This is the outermost bearing of a wheel axle on a small robot car, and it also reaches down in front of the drive motor to meet obstacles first. The axle, 4.7 mm across and 40 mm above the floor, is the datum: motor pins pass 8 mm to either side of it and a wall pin 24 mm behind, all on its level and all for 4.9 mm holes with 6.2 x 0.8 mm counterbores in an 8 mm layer. The motor's belly hangs 12 mm below the axle and reaches 12 mm ahead of it, and the motor lies inboard, from 12 to 60 mm off this beam's inner face; the guard must go lower but stay 15 mm off the floor and within 40 mm ahead. It bears 33 N from the axle and a 10 N knock at its tip; 20,000 a year are needed, and pupils reuse them with 4.8 mm cross axles.

One level row of holes takes the wall pin, both motor pins and the axle. Beyond the motor the beam bends down by 53 degrees, the slope of a 3-4-5 triangle. Its last hole is 12.8 mm below the row, and the rounded end reaches 16.5 mm down. That is 4.5 mm below the motor and 23.5 mm above the floor.

The leg stands 12 mm to the side of the motor, not before it, so by itself it lets an obstacle that passes inboard of it strike the motor. The beam is a guard only together with a 4.8 mm cross axle 135 mm long, which I ask of the axles' designer, one for each end of the car. This guard axle is pushed through the last hole of this beam and that of its twin 128 mm away on the car's other side, before the wheels go on. It hangs 12.8 + 2.4 = 15.2 mm below the wheel axle, 3.2 mm lower than the motor. It must be of acetal: a 10 N knock in the middle of its 120 mm span gives 10 × 120 / 4 = 300 N mm, about 42 MPa where acetal yields at some 65, and bends it about 8 mm, with 11 mm free before the motor.

A 10 N knock at the tip gives 10 × 12.8 = 128 N mm, or about 3 MPa across a hole. The axle's 33 N spreads over roughly 1.9 x 6 mm of a cross axle's arm, 2.9 MPa. ABS is enough for both.

I mould it with the parting in the middle plane. The holes are then narrowest at mid-thickness, which is where the axle bears, and both faces are alike, so one shape fits every corner. The end holes are crosses, the leg's for the guard axle and both for the pupils' axles.

CAD program (build123d, mm):

```python
"""Skid beam."""

import math
from functools import cache
from build123d import *

DRAFT = 0.6  # degrees, on moulded walls
LEAN = math.tan(math.radians(DRAFT))
PITCH = 8
BEAM_T = 7.8
BEAM_W = 7.4
HOLE_D, SINK_D, SINK_DEEP = 4.9, 6.2, 0.8
CROSS_D, CROSS_ARM = 4.8, 1.8
NOTCH_W, NOTCH_FROM, NOTCH_TO, NOTCH_WEB = 2.2, 0.6, 2.7, 2.4
SKID_ANGLE = math.degrees(math.atan2(4, 3))


def polar(r, angle):
    return r * math.cos(math.radians(angle)), r * math.sin(math.radians(angle))


def turned(*outline):
    """A solid of revolution about z from (radius, z) corners; a third number rounds that corner."""
    with BuildPart() as part:
        with BuildSketch(Plane.XZ) as profile:
            Polygon(*[corner[:2] for corner in outline], align=None)
            for r, z, radius in (corner for corner in outline if len(corner) > 2):
                fillet(profile.vertices().sort_by_distance((r, z, 0))[0], radius)
        revolve(axis=Axis.Z)
    return part.part


@cache
def pin_hole(thick=BEAM_T):
    """A pin hole along z, narrowest in its middle and counterbored at both ends; in a thin plate, at +z only."""
    def half(end):
        step = end - SINK_DEEP
        return [(HOLE_D / 2 + step * LEAN, step), (SINK_D / 2 - SINK_DEEP * LEAN, step), (SINK_D / 2, end), (0, end)]

    return turned(*[(r, -z) for r, z in half(BEAM_T / 2)[::-1]], (HOLE_D / 2, 0), *half(thick / 2))


@cache
def cross_hole(thick=BEAM_T):
    """An axle hole along z, narrowest in its middle."""
    with BuildPart() as part:
        for turn in (0, 90):
            with BuildSketch():
                Rectangle(CROSS_D, CROSS_ARM, rotation=turn)
            extrude(amount=thick / 2, both=True, taper=-DRAFT)
    return part.part


@cache
def notch():
    """The pair of triangular pockets that lightens a beam between two holes."""
    with BuildPart() as part:
        with BuildSketch(Plane.XY.offset(BEAM_T / 2)):
            Polygon((0.3, NOTCH_FROM), (NOTCH_W / 2, NOTCH_TO), (-NOTCH_W / 2, NOTCH_TO), (-0.3, NOTCH_FROM), align=None)
        extrude(amount=-(BEAM_T - NOTCH_WEB) / 2, taper=DRAFT)
        mirror(about=Plane.XY)
    return part.part


def beam(corners, holes, crosses=()):
    """A beam through its corners, parted in its middle plane."""
    corners = [Vector(c) for c in corners]
    row = sorted([Vector(h) for h in (*holes, *crosses)], key=lambda h: (h - corners[0]).length)
    with BuildPart() as part:
        for a, b in zip(corners, corners[1:]):
            with BuildSketch():
                SlotCenterPoint((a + b) / 2, b, BEAM_W)
            extrude(amount=BEAM_T / 2, both=True, taper=DRAFT)
        with Locations(*holes):
            add(pin_hole(), mode=Mode.SUBTRACT)
        for spot in crosses:
            a, b = corners[:2] if (Vector(spot) - corners[0]).length < 1 else corners[-2:]
            add(cross_hole().moved(Plane(spot, x_dir=b - a).location), mode=Mode.SUBTRACT)
        with Locations(*[Plane((a + b) / 2, x_dir=(b - a) * (-1) ** k) for k, (a, b) in enumerate(zip(row, row[1:]))]):
            add(notch(), mode=Mode.SUBTRACT)
    return part.part


@cache
def make_skid_beam():
    """Seven holes, and a leg of two more that points down; the last, a cross, takes the guard axle from the car's other side.
    The origin is the cross hole at the row's end, 32 mm behind the wheel axle's hole; +x is ahead, +y up."""
    knee = Vector(6 * PITCH, 0)
    leg = [knee + Vector(polar(k * PITCH, -SKID_ANGLE)) for k in (1, 2)]
    return beam([(0, 0), knee, leg[1]], [(k * PITCH, 0) for k in range(1, 7)] + leg[:1], [(0, 0), leg[1]])


result = make_skid_beam()
```
